- Keeps rain (IPX3) out of an electronics bay under a removable hatch. The hatch is opened for service and must seal again.
- Datum: centre of the opening.
- Below: flat aluminium deck with an 88 x 176 mm opening, corners of 7 mm radius.
- Above: flat laminate hatch, 116 x 204 mm and 1.5 mm thick.
- Ten M3 screws hold the hatch, at x ±53.5 with y ±32.5 and ±97.5, and at x 0 with y ±97.5. Each goes into a closed-end blind rivet nut, set through the deck over the bay, whose head, 7 mm across and 1 mm high, stands on the deck. The hatch comes to rest on these heads.
- One for each aircraft, 150 a year.

The nut heads fix the gap at 1 mm whatever the screws' torque, so the gasket only has to fill it with a steady squeeze. Closed-cell EPDM sponge, 1.5 mm thick when free, is pressed by a third. It must be a soft grade, which then presses with about 0.04 N/mm², or 0.2 N on each millimetre of the ring. Between screws 65 mm apart this bows the edge of the 1.5 mm hatch, taken as a strip 25 mm wide with fixed ends and 7,000 N/mm² stiff, by 0.2 × 65⁴ / (384 × 7,000 × 7.0) = 0.2 mm. About 0.3 mm of the 0.5 mm squeeze is left there, which still keeps rain out. The sponge takes up hardly any water.

The ring follows the edge of the opening and is 5 mm wide. Its outside is 98 x 186 mm, which leaves 1 mm to the nut heads. The screws thus stay outside the seal, and their holes in the hatch need no sealing of their own. The nuts' holes in the deck do, for they open into the bay: the nuts are closed at the end, and each must be set with a film of sealant under its head. The 7 mm radius is used inside and outside, so the corners are slightly wider than the sides.

One closed ring has no joints to leak. It is laser-cut from self-adhesive sheet, which needs no die, and stays on the deck when the hatch comes off.

The part in CadQuery (millimetres):

```python
"""Hatch gasket. Self-adhesive closed-cell EPDM sponge; the nuts' heads set its squeeze to a third.
The centre of the opening lies at y = -47 here, and z = 0 is the side that sticks to the deck."""

import cadquery as cq

HATCH_Y = -47
HATCH_W = 116
HATCH_L = 204
HATCH_LAP = 14
GASKET_W = 5
GASKET_FREE = 1.5


def hatch_plate(lap):
    return (
        cq.Workplane("XY", origin=(0, HATCH_Y, 0))
        .rect(HATCH_W - 2 * lap, HATCH_L - 2 * lap)
        .extrude(GASKET_FREE)
        .edges("|Z")
        .fillet(7)
    )


gasket = hatch_plate(HATCH_LAP - GASKET_W).cut(hatch_plate(HATCH_LAP))

result = gasket
```
